This body carries the reading head of a motor's optical encoder. Heights are along the axis from the rear shield's seat, plus toward the circuit board.

Two 10 x 19 x 5 bearings with a 1 mm spacer lie from -4.4 to 6.6, bonded in under a 10 N preload. Their nose passes a 25.8 mm hole in the shield; the recess round the rest is 63 mm wide. The bearings carry a 33 mm glass disc, its pattern at 9.15. A glass mask, 7 x 7 x 0.5, faces it across 0.15 mm, centred 14.5 mm below the axis. A lamp, 4.7 mm across with a 5.4 mm flange, shines through it from the front, and its legs rise 21.5 mm below the axis. The board's underside is at 11.7, on four M2 screws at 25 mm radius, at 45°. A leaf spring, 0.3 mm thick, takes two M2 screws 18 mm left and right. We build 100,000 a year at up to 90 °C.

The 0.15 mm gap decides the order of machining. The bearings stop on a lip at 6.6, and the mask's land is milled to 8.5, so the body's share of the gap is one height, 1.9 mm between two machined faces. The rest stays as cast in A380, apart from the nose's end, holes and threads.

The bearings' bore is 19.02 mm, a slip fit for the bond, and runs 11 mm deep in a nose 22.5 mm across at its root. With its draft it clears the shield's hole by 1.8 mm all round. The lip is 1 mm thick with a 16.6 mm hole, so it touches only the outer ring.

A plate 41 mm square and 2.5 mm thick joins everything; its edge at 20.5 mm lets the lamp's legs pass. Four drafted posts carry the board at 11.7. Two feet in front end at 0.3, on the spring. The lamp's hole is 4.8 mm, so the can enters and its flange stops on the plate.

CAD program (FreeCAD, mm):

```python
"""Encoder body."""

import math

import FreeCAD as App
import Part
from FreeCAD import Vector

STOCK = 0.5
CORE_DRAFT = 3
LEAD_IN = 0.5
PITCH = {2: 0.4, 3: 0.5, 4: 0.7}
SMALL_OD = 19
SMALL_W = 5
SMALL_PLAY, SPACER_T = 0.02, 1  # all four rings are slid on, and bonded with retaining compound
TETHER = (36, 48)
TETHER_T = 0.3
PLATE_W, PLATE_Z, PLATE_T = 41, 3, 2.5
NOSE_D, LIP_Z, LIP_T, LIP_HOLE = 22.5, 6.6, 1, 16.6
POST_R, POST_D, POST_THREAD, BOARD_Z = 25, 5.5, 4.4, 11.7
OPTIC_R, LAND_D, LAND_Z = 14.5, 9, 8.5
LAMP_HOLE = 4.8
MIDDLE = [(0, 0)]


def polar(radius, angle):
    return radius * math.cos(math.radians(angle)), radius * math.sin(math.radians(angle))


def lean(height, angle):
    return height * math.tan(math.radians(angle))


def quarters(spot):
    x, y = spot
    return [(x, y), (-y, x), (-x, -y), (y, -x)]


def revolved(*corners):
    """Round feature from the (r, z) corners of its half section."""
    points = [Vector(r, 0, z) for r, z in corners]
    face = Part.Face(Part.makePolygon(points + points[:1]))
    return face.revolve(Vector(0, 0, 0), Vector(0, 0, 1), 360)


def rounded(size, radius, z):
    """Outline of a square with rounded corners at height z."""
    middle = size / 2 - radius
    arcs = [
        Part.makeCircle(radius, Vector(x, y, z), Vector(0, 0, 1), 90 * i, 90 * i + 90)
        for i, (x, y) in enumerate(quarters((middle, middle)))
    ]
    edges = []
    for arc, following in zip(arcs, arcs[1:] + arcs[:1]):
        edges += [arc, Part.makeLine(arc.Vertexes[-1].Point, following.Vertexes[0].Point)]
    return Part.Wire(edges)


def drafted(size, radius, start, end, angle):
    """The rounded square at height start, narrowing by the draft angle toward height end."""
    inset = lean(abs(end - start), angle)
    return Part.makeLoft([rounded(size, radius, start), rounded(size - 2 * inset, radius - inset, end)], True, True)


def cones(diameter, spots, start, end, angle):
    """Round bosses or cored holes: the diameter at height start, narrowing toward height end."""
    height = abs(end - start)
    return [
        Part.makeCone(diameter / 2, diameter / 2 - lean(height, angle), height, Vector(x, y, start), Vector(0, 0, end - start))
        for x, y in spots
    ]


def through_holes(diameter, spots):
    return [Part.makeCylinder(diameter / 2, BOARD_Z - NOSE_Z, Vector(x, y, NOSE_Z)) for x, y in spots]


def blind_thread(size, depth):
    """A tapped hole from z = 0 downward, drilled 2 pitches deeper."""
    core, drilled = (size - PITCH[size]) / 2, depth + 2 * PITCH[size]
    return revolved((0, 0), (size / 2, 0), (size / 2, -depth), (core, -depth), (core, -drilled), (0, -drilled - lean(core, 20)))


POST_SPOTS = quarters(polar(POST_R, 45))
FOOT_SPOTS = [(TETHER[0] / 2, 0), (-TETHER[0] / 2, 0)]
OPTIC_SPOT = (0, -OPTIC_R)
NOSE_Z = LIP_Z - 2 * SMALL_W - SPACER_T
BODY_BORE = [((SMALL_OD + SMALL_PLAY) / 2 + LEAD_IN, NOSE_Z), ((SMALL_OD + SMALL_PLAY) / 2, NOSE_Z + LEAD_IN), ((SMALL_OD + SMALL_PLAY) / 2, LIP_Z), (LIP_HOLE / 2, LIP_Z)]


def encoder_body_core():
    nose, floor, pocket = NOSE_Z - STOCK, LIP_Z - STOCK, SMALL_OD / 2 - STOCK / 2
    return Part.makeCone(pocket, pocket - lean(floor - nose, 2), floor - nose, Vector(0, 0, nose))


def encoder_body_casting():
    deck = PLATE_Z + PLATE_T
    casting = drafted(PLATE_W, POST_D / 2, PLATE_Z, deck, 2)
    # the bearings' nose and the tether's feet in front; the lip, the mask's land and the board's posts behind
    casting = casting.multiFuse(
        cones(NOSE_D, MIDDLE, PLATE_Z, NOSE_Z - STOCK, 1.5)
        + cones(NOSE_D, MIDDLE, deck, LIP_Z + LIP_T, CORE_DRAFT)
        + cones(LAND_D, [OPTIC_SPOT], deck, LAND_Z + STOCK, CORE_DRAFT)
    ).removeSplitter()
    # only at their roots do the bosses have their full diameter
    roots = [
        e for e in casting.Edges
        if isinstance(e.Curve, Part.Circle) and round(e.Curve.Radius, 6) in (NOSE_D / 2, LAND_D / 2)
    ]
    casting = casting.makeFillet(0.5, roots)
    casting = casting.multiFuse(
        cones(POST_D - 0.6, FOOT_SPOTS, PLATE_Z, TETHER_T, CORE_DRAFT)
        + cones(POST_D - 0.2, POST_SPOTS, deck, BOARD_Z, 2)
    ).removeSplitter()
    casting = casting.cut(encoder_body_core())
    return casting.cut(cones(LIP_HOLE - STOCK, MIDDLE, LAND_Z + STOCK, LIP_Z - STOCK, CORE_DRAFT)[0])


body = encoder_body_casting()
# the bearings' bore and lip
body = body.cut(revolved((0, NOSE_Z - 1), (NOSE_D, NOSE_Z - 1), (NOSE_D, NOSE_Z), *BODY_BORE, (LIP_HOLE / 2, LAND_Z), (0, LAND_Z)))
# the mask's land is milled to its height above the lip, which sets the gap to the disc
body = body.cut(Part.makeCylinder(LAND_D, 2 * STOCK, Vector(*OPTIC_SPOT, LAND_Z)))
for hole in through_holes(LAMP_HOLE, [OPTIC_SPOT]):
    body = body.cut(hole)
for x, y in POST_SPOTS:
    body = body.cut(blind_thread(2, POST_THREAD).translated(Vector(x, y, BOARD_Z)))
for hole in through_holes(2, FOOT_SPOTS):
    body = body.cut(hole)

result = body.removeSplitter()
Part.show(result)
```
